A driverless pallet truck needs a skirt that closes its body near the floor and backs its contact bumper. Datum: floor and centreline, y toward the nose, with the rear plates' front faces at y = −1.

- Join for good to the steel floor plates' edge, 97 to 110 mm high: sides at x = ±355.5; corners of radius 70.5 about (±285, 180); nose of radius 200.5 about (0, 226.4); flats tangent to both. The plates end at x = ±175, so the nose between is unsupported.
- Meet both rear plates.
- Back a bumper 90 to 130 mm high, from y = 95 forward. Its M4 screws sit 118 high at (±147, 373) and (±301, 261); its 5 mm lead enters at (−317, 250), 119 high.
- Take 1 kN on the nose.
- Clear the floor by 20 mm.
- 300 a year, indoors; hands touch the edges.

The skirt is one long band round three sides, so I cut it flat from 4.76 mm S235 and roll it to the floor plates' plan. A pressed skirt would need a tool that 300 a year can't repay.

The nose sets the thickness. Over the free 350 mm, taken as a flat strip built in at both ends, 1 kN gives 44 N m. A section 105 × 4.76 mm then sees 110 MPa, and its curve helps further. That thickness also holds an M4 thread, so the bumper's four screws need no nuts behind.

The band runs from 25 to 130 mm above the floor, up to the bumper's top. At the bumper's ends it slopes down to 110, level with the floor plates, as there is nothing left to back behind them. The slope lies wholly behind the bumper, from y = 94.5 to 89; if it started at y = 100, the bumper's last 5 mm would lack up to 9 mm of backing at the top. It is steep, as the portal's posts stand close beside the skirt up to y = 89. An 8 mm hole passes the lead. The cut edges are broken by 0.3 mm for hands.

CAD program (CadQuery, mm):

```python
"""Skirt. z = 0 is its lower edge, 25 mm above the floor."""

from math import cos, radians, sin
import cadquery as cq

T5 = 4.76
EDGE_BREAK = 0.3  # brushed onto cut edges that a hand meets, where the blank is too large to tumble
SIDES = (-1, 1)
HALF, CORNER_Y, CORNER_R = 355, 180, 70
FACET_ANGLE, NOSE_R = 54, 200
FACET = (HALF - CORNER_R) * cos(radians(FACET_ANGLE)) + CORNER_Y * sin(radians(FACET_ANGLE)) + CORNER_R
GROUND, FLOOR_TOP, SKIRT_TOP, SKIRT_GAP, SKIRT_STEP = 25, 110, 130, 0.5, 95
SKIRT_OUT = SKIRT_GAP + T5
BUMPER_SCREWS = (-100, 90)
BUMPER_SCREW_Z = 118
BUMPER_LEAD = (110, FLOOR_TOP + 9)  # along the left facet and up
REAR_Y = -1


def polar(r, angle):
    return (r * cos(radians(angle)), r * sin(radians(angle)))


def on_facet(side, along, z, out=0):
    """A workplane on a slanted front facet, looking out; along counts toward the corner."""
    c, s = polar(1, FACET_ANGLE)
    origin = (side * (c * (FACET + out) + s * along), s * (FACET + out) - c * along, z)
    return cq.Workplane(cq.Plane(origin, xDir=(-s, side * c, 0), normal=(side * c, s, 0)))


def bow(out, back, height):
    """The housing's plan, grown by out, from y = back to the nose, extruded to that height."""
    c, s = polar(1, FACET_ANGLE)
    half = HALF + out
    corner_y = (FACET + out - c * half) / s
    nose_y = (FACET + out) / s
    return (
        cq.Workplane("XY")
        .polyline([(half, back), (half, corner_y), (0, nose_y), (-half, corner_y), (-half, back)])
        .close()
        .extrude(height)
        .edges("|Z").edges(">>Y[1]").fillet(CORNER_R + out)
        .edges("|Z").edges(">Y").fillet(NOSE_R + out)
    )


def break_edges(sheet, thickness, size):
    """Breaks all that is cut so far, on both faces of a sheet."""
    across = lambda edge: edge.geomType() != "CIRCLE" and abs(edge.Length() - thickness) < 0.02
    return (
        sheet.faces()
        .filter(lambda face: any(map(across, face.Edges())))
        .edges()
        .filter(lambda edge: not across(edge))
        .chamfer(size)
    )


skirt = bow(SKIRT_OUT, REAR_Y, SKIRT_TOP - GROUND).cut(bow(SKIRT_GAP, REAR_Y - 1, SKIRT_TOP))

# The slope lies between the posts' front and the bumper's ends, which are at SKIRT_STEP
step = (
    cq.Workplane("YZ")
    .polyline([
        (REAR_Y, FLOOR_TOP - GROUND),
        (SKIRT_STEP - 6, FLOOR_TOP - GROUND),
        (SKIRT_STEP, SKIRT_TOP - GROUND + 2),
        (REAR_Y, SKIRT_TOP - GROUND + 2),
    ])
    .close()
    .extrude(2 * HALF, both=True)
)
skirt = skirt.cut(step)

skirt = skirt.copyWorkplane(on_facet(-1, BUMPER_LEAD[0], BUMPER_LEAD[1] - GROUND, SKIRT_OUT)).hole(8, T5)
skirt = break_edges(skirt, T5, EDGE_BREAK)

for side in SIDES:
    for along in BUMPER_SCREWS:
        skirt = skirt.copyWorkplane(on_facet(side, along, BUMPER_SCREW_Z - GROUND, SKIRT_OUT)).hole(4, T5)

result = skirt
```
